- Spreads a carrier's 100 kg payload from its 4 mm top cover into the frame. Datum: vehicle middle; heights from the floor.
- Below, at 376: two cross walls, y = ±115 to ±118, and four posts with M6 threads at (±202.5, ±102.5).
- Above, at 384: the cover, held by M4 x 12 countersunk screws at x = ±200, y = ±25 and ±210. Up to 250 N may bear on any one.
- The skin's flanges, 2 mm thick, slide in under the cover from both ends. They reach inward to x = ±190.
- A 210 x 190 battery lifts out through the middle, and so does its strap, 56 wide and 224 long in y.
- Switches and a display hang from the cover behind y = 230, within x = ±155.
- Skin inside x = ±223. The vehicle must stay light. 50 a year.

Cover and frame are 8 mm apart, so I fill that with 6061-T6 plate. At about 1.9 kg it weighs a third of steel.

The blank is laser-cut, 442 x 444. A 224 x 200 hatch passes the battery, and a slot 62 wide and 236 long through it passes the strap. Bays 340 wide and 80 deep are cut from both ends, and each saves about 0.6 kg.

Along both sides a rebate 2 deep is milled from x = 188 outward for the skin's flanges. The post screws are countersunk into its floor, so the flanges slide over them. The cover's M4 threads go through the remaining 6 mm, which the 12 mm screws just fill.

The bays leave four arms, each 51 wide. With 250 N at the end screw, 68 from the root, the stress is about 54 MPa, well below yield. Corners have a radius of 8, those of the strap's slot 3.

The model, in CadQuery:

```python
"""Load plate. Origin: the vehicle's middle, on the plate's underside, 376 above the floor."""

import cadquery as cq

WIDTH = 450
SHELL_T = 2
LIP_W = 35
TOP_SCREW_X, TOP_SCREW_Y = 200, (25, 210)
TOP_SCREWS = [(s * TOP_SCREW_X, e * y) for s in (1, -1) for e in (-1, 1) for y in TOP_SCREW_Y]
SHEET = 3  # thickness of the cross walls
BULKHEAD_Y = 118
BAY = BULKHEAD_Y - SHEET
PLATE_T = 8  # load plate
LOAD_HALF_X, LOAD_HALF_Y, LOAD_BAY, LOAD_HATCH = 221, 222, (340, 160), (224, 200)
REBATE_X = WIDTH / 2 - LIP_W - 2
POST = 25
POST_X, POST_Y = 202.5, BAY - POST / 2
POSTS = [(s * POST_X, e * POST_Y) for s in (1, -1) for e in (-1, 1)]
STRAP_W = 56
CLEAR = {3: 3.4, 4: 4.5, 5: 5.5, 6: 6.6}
SINK = {4: 8.96, 6: 13.44}


def pair(pitch, y=0):
    return [(-pitch / 2, y), (pitch / 2, y)]


def rounded_block(width, height, radius):
    """A block as thick as the plate, with rounded upright edges."""
    return cq.Workplane("XY").rect(width, height).extrude(PLATE_T).edges("|Z").fillet(radius)


blank = (
    cq.Workplane("XY")
    .rect(2 * LOAD_HALF_X, 2 * LOAD_HALF_Y)
    .extrude(PLATE_T)
    .pushPoints([(0, LOAD_HALF_Y), (0, -LOAD_HALF_Y)])
    .rect(*LOAD_BAY)
    .cutThruAll()
    .edges("|Z")
    .fillet(8)
)

rebates = (  # rebates for the shells' flanges
    cq.Workplane("XY", origin=(0, 0, PLATE_T - SHELL_T))
    .pushPoints(pair(2 * LOAD_HALF_X))
    .rect(2 * (LOAD_HALF_X - REBATE_X), 2 * LOAD_HALF_Y)
    .extrude(SHELL_T)
)

plate = (
    blank
    .cut(rounded_block(*LOAD_HATCH, 8))  # the battery and its strap lift out here
    .cut(rounded_block(STRAP_W + 6, 2 * BULKHEAD_Y, 3))
    .cut(rebates)
    .faces(">Z")
    .workplane(offset=-SHELL_T, origin=(0, 0, 0))
    .pushPoints(POSTS)
    .cskHole(CLEAR[6], SINK[6], 90)
    .faces(">Z")
    .workplane(origin=(0, 0, 0))
    .pushPoints(TOP_SCREWS)
    .hole(4)
)

result = plate
```
